Top plate of a welded high-vacuum box. It carries the wafer drive, which hangs from a round cover. Datum: the drive's axis, x to the right, y to the rear.

- Walls below: outer faces at x = ±186 and y = 184. In front the plate butts on a flange at y = -165.
- Cover: ISO-K200 flange, 240 mm outside, centred in a 213 mm recess. Four M10 clamps on a 260 mm circle, the first at 30°. A fixed sleeve of 60 mm hangs down through the middle.
- Two spare feedthrough places at (±122, 122): 26 mm holes, sealed on the inner face. Their plugs have 18 mm shanks and are drawn up by a washer on the outer face.
- Air load: 12.8 kN.
- The fitted chamber, about 120 kg, is lifted by M8 eye bolts with 13 mm shanks.
- No leak paths; passivated surfaces only.
- Yearly need: 30.

Everything on this plate either seals or pulls, so it is one thick piece of 304L, which welds to the walls and suits high vacuum.

- **Thickness:** 20 mm. The plugs' 18 mm shanks must end inside the plate, or the washer could not draw them tight.
- **Process:** cut from ground plate, whose faces already serve the seals, then milled. The outline is 372 × 349 mm.
- **Port:** a 200 mm bore under a recess of 213 × 4.5 mm. This leaves a 6.5 mm ledge all round.
- **Clamp threads:** M10, 13.5 mm deep with 3 mm of run-out. They end 3.5 mm above the vacuum side; a through thread would leak.
- **Lifting threads:** four blind M8, 14 mm deep for the 13 mm shanks, at x = ±162 and y = -135 and 155. Near the corners they straddle the load and stay clear of clamps and plugs.

The model, in FreeCAD:

```python
"""Chamber roof. Four eye bolts at its corners lift the fitted chamber, and then come out."""

import math
import FreeCAD as App
import Part
from FreeCAD import Vector

PITCH = {3: 0.5, 4: 0.7, 5: 0.8, 6: 1, 8: 1.25, 10: 1.5, 12: 1.75}
TAP_RUNOUT = 2  # pitches of drilled hole under a blind thread
CH_W = 356
CH_WALL = 8
CH_PLATE = 20
CH_FLANGE_T = 15
CH_FRONT = -180  # the seal face
CH_BACK = CH_FRONT + CH_W
CH_OUT = CH_W / 2 + CH_WALL
FLOOR_HOLE = 26
ROOF_BORE = 200
ROOF_CLAWS = 4
ROOF_CLAW_TURN = 30
ROOF_PLUGS_AT = ((-122, 122), (122, 122))
LIFT_AT, LIFT_THREAD = [(x, y) for x in (-162, 162) for y in (-135, 155)], 14  # for eye bolts DIN 580 M8, whose shank is 13
CLAW_THREAD = 13.5
ISO200 = (240, 213)
ISO_RECESS = 4.5
WALL_CLAW_OUT = 10


def polar(r, degrees):
    return r * math.cos(math.radians(degrees)), r * math.sin(math.radians(degrees))


def circle(d, n, start=0):
    return [polar(d / 2, start + 360 * k / n) for k in range(n)]


def block(x, y, z):
    return Part.makeBox(x[1] - x[0], y[1] - y[0], z[1] - z[0], Vector(x[0], y[0], z[0]))


def holes(shape, d, points, a, b):
    return shape.cut([Part.makeCylinder(d / 2, abs(b - a), Vector(x, y, min(a, b))) for x, y in points])


def tap_drill(d):
    return round(d - PITCH[d] + 0.001, 1)


def tapped_holes(shape, d, points, a, b):
    """Blind threads from a down to b, with the tap's run-out under them."""
    shape = holes(shape, d, points, a, b)
    return holes(shape, tap_drill(d), points, b, b - TAP_RUNOUT * PITCH[d])


PLATE_Y = (CH_FRONT + CH_FLANGE_T, CH_BACK + CH_WALL)
ROOF_CLAWS_AT = circle(ISO200[0] + 2 * WALL_CLAW_OUT, ROOF_CLAWS, ROOF_CLAW_TURN)

p = block((-CH_OUT, CH_OUT), PLATE_Y, (-CH_PLATE, 0))
p = holes(p, ROOF_BORE, [(0, 0)], -CH_PLATE, 0)
p = holes(p, ISO200[1], [(0, 0)], -ISO_RECESS, 0)  # ISO200 recess
p = tapped_holes(p, 10, ROOF_CLAWS_AT, 0, -CLAW_THREAD)
p = tapped_holes(p, 8, LIFT_AT, 0, -LIFT_THREAD)
p = holes(p, FLOOR_HOLE, ROOF_PLUGS_AT, -CH_PLATE, 0)  # baseplate hole 26

result = p
Part.show(result)
```
